The front of a mobile pallet wrapper ends in a half-round nose with a lifting hood over its batteries. Design the hood's upright wall, 300 a year. Heights are from the deck, lengths from the hinge line.

The deck's edge is 302 mm to each side of centre and ends in a half circle of that radius, centred 198 ahead. The wall closes flush with it. A fixed cowl ends 1 behind the hinge line. A separate flat lid lies on the wall's top edge; its underside is 406.5 high at the hinge line and falls 3° toward the nose.

On each side there is a snap-in pull for an 86 × 34 mm opening, 94 ahead and 184 high, and a cam lock with a 19 mm barrel and upright flats 16 apart, 151 ahead and 51 high. A gas spring of 300 N acts through a rib and pad that others weld inside. People see this surface and bump into it.

The half circle makes the nose stiff by itself, so thin sheet is enough there. The flat sides are weaker: they run 197 mm back from it, and their lower rear corners are free. A bump of 100 N on a corner, carried by a strip 197 mm wide, bends it in by about 21 mm at about 260 MPa, and DC01 may yield from 140. So each corner has a tongue of the same sheet, 80 mm high, spot-welded inside the wall. It is joggled in by 1.5 mm and reaches 20 mm behind the wall's end, into the 4 mm gap between the cowl's side and the side flange of the fixed bulkhead. That leaves 1.5 mm to the cowl and 1 mm to the flange, which stops the corner. Even if the tongue takes the whole 100 N at its tip, 28 mm from where it leaves the wall, it bears only 100 × 28 × 6 / (80 × 1.52²) = 91 MPa. It starts 3 mm above the deck, because its tip dips by 0.5 mm as the hood opens. I use 1.52 mm DC01, a soft cold-rolled steel that rolls cleanly and gives a smooth ground for powder coat. The blank is about 1,340 mm long and 406 mm at its highest, so it weighs about 6 kg and stays easy to lift.

It is one laser-cut strip rolled round the nose, with no seam at the front. Both ends run straight back and stop 1 mm ahead of the hinge line, which leaves a 2 mm gap to the cowl. Only the two tongues reach past it, to 19 mm behind the hinge line. The lower edge is level with the deck. The upper edge follows the lid's 3° slope, from 406 mm high at the rear to 380 at the nose, so the lid lies on it all round for welding.

The openings sit in the flat sides. The pulls get 86 × 34 mm cut-outs. The locks get 19.2 mm holes with two flats 16.2 apart, so the barrels cannot turn with the key.

CAD program (build123d, mm):

```python
"""Hood wall. x runs forward and z up from the floor under the rear axle: the hinge line is at x = 402, the deck's top at z = 338."""

import math
from build123d import *

SKIN = 1.52
GAUGE12 = 2.66
GAUGE11 = 3.04
PLATE5 = 4.76
PLATE6 = 6.35
BEND_R = {SKIN: 2, GAUGE12: 3, GAUGE11: 3.5, PLATE5: 5.5, PLATE6: 8}  # inside radii
SIDES = (1, -1)  # left, right
UP = (0, 0, 1)
DOWN = (0, 0, -1)


def seat(x, y, z, out=UP):
    """A place on a face; its z axis points out of the face."""
    return Plane((x, y, z), x_dir=(0, 1, 0) if abs(out[0]) > 0.9 else (1, 0, 0), z_dir=out).location


HALF_W = 302
NOSE_X = 600
INNER_W = HALF_W - SKIN
DECK_Z = 338
HINGE_X = 402
TOP_Z = 746
TOP_FALL = 3
SEAM = 1
TOP = Location((HINGE_X, 0, TOP_Z), (0, TOP_FALL, 0))  # the sloping top of cowl and hood
PULLS, PULL_CUT = [seat(496, s * HALF_W, 522, (0, s, 0)) for s in SIDES], (86, 34)
LOCK_X = 553
LOCK_Z = 389
LOCKS = [Plane((LOCK_X, s * HALF_W, LOCK_Z), x_dir=DOWN, z_dir=(0, s, 0)).location for s in SIDES]
TONGUE_L = 20  # behind the wall's end
TONGUE_H = 80
TONGUE_STEP = 1.5  # its joggle, which clears the cowl's side
TONGUE_RISE = 3  # above the deck: the tip dips as the hood opens


def level(z):
    return Plane.XY.offset(z)


def outline(*corners):
    """A face from its corners (x, y), or (x, y, radius) where they are rounded."""
    points, ends, edges = [Vector(c[:2]) for c in corners], [], []
    for k, corner in enumerate(corners):
        here = points[k]
        if len(corner) < 3:
            ends.append((here, None, here))
            continue
        back, on = (points[k - 1] - here).normalized(), (points[(k + 1) % len(points)] - here).normalized()
        half = math.radians(back.get_angle(on)) / 2
        leg = corner[2] / math.tan(half)
        ends.append((here + back * leg, here + (back + on).normalized() * (corner[2] / math.sin(half) - corner[2]), here + on * leg))
    for (start, middle, end), following in zip(ends, ends[1:] + ends[:1]):
        if middle is not None:
            edges.append(Edge.make_three_point_arc(start, middle, end))
        if (following[0] - end).length > 1e-6:
            edges.append(Edge.make_line(end, following[0]))
    face = Face(Wire(edges))
    return face if face.normal_at().Z > 0 else -face


def folded(t, *corners):
    """The section of a folded sheet. The corners lie on one face, with the metal on their left; a third number is an inside radius."""
    points = [Vector(c[:2]) for c in corners]
    lefts = [Vector(a.Y - b.Y, b.X - a.X).normalized() for a, b in zip(points, points[1:])]
    near, far = [corners[0]], [tuple(points[0] + lefts[0] * t)[:2]]
    for corner, here, a, b in zip(corners[1:], points[1:], lefts, lefts[1:]):
        r, turns_left = corner[2] if len(corner) > 2 else BEND_R[t], a.cross(b).Z > 0
        near.append((here.X, here.Y, r + t * turns_left))
        far.append((*tuple(here + (a + b) * (t / (1 + a.dot(b))))[:2], r + t * (not turns_left)))
    return outline(*near, corners[-1], tuple(points[-1] + lefts[-1] * t)[:2], *far[::-1])


rear, nose = HINGE_X + SEAM, NOSE_X + HALF_W
tongue = [(rear + 28, INNER_W), (rear + 8, INNER_W), (rear + 2, INNER_W - TONGUE_STEP), (rear - TONGUE_L, INNER_W - TONGUE_STEP)]
with BuildPart() as wall:
    with BuildSketch(level(DECK_Z)):
        add(folded(SKIN, (rear, -HALF_W), (nose, -HALF_W, INNER_W), (nose, HALF_W, INNER_W), (rear, HALF_W)))
    extrude(amount=TOP_Z - DECK_Z + 10)
    split(bisect_by=Plane(TOP).offset(-SKIN), keep=Keep.BOTTOM)
    with Locations(*PULLS):
        Box(*PULL_CUT, 10, mode=Mode.SUBTRACT)
    for lock in LOCKS:
        with BuildSketch(Plane(lock)):  # round, with two flats
            Circle(9.6)
            Rectangle(20, 16.2, mode=Mode.INTERSECT)
        extrude(amount=-5, mode=Mode.SUBTRACT)
    with BuildSketch(level(DECK_Z + TONGUE_RISE)):  # the tongues stop the lower rear corners on the bulkhead's flanges
        for s in SIDES:
            add(folded(SKIN, *[(x, s * y) for x, y in tongue[::s]]))
    extrude(amount=TONGUE_H)
    fillet(wall.edges().filter_by(Axis.Y).group_by(Axis.X)[0], 5)  # the tongues' tips

result = wall.part
```
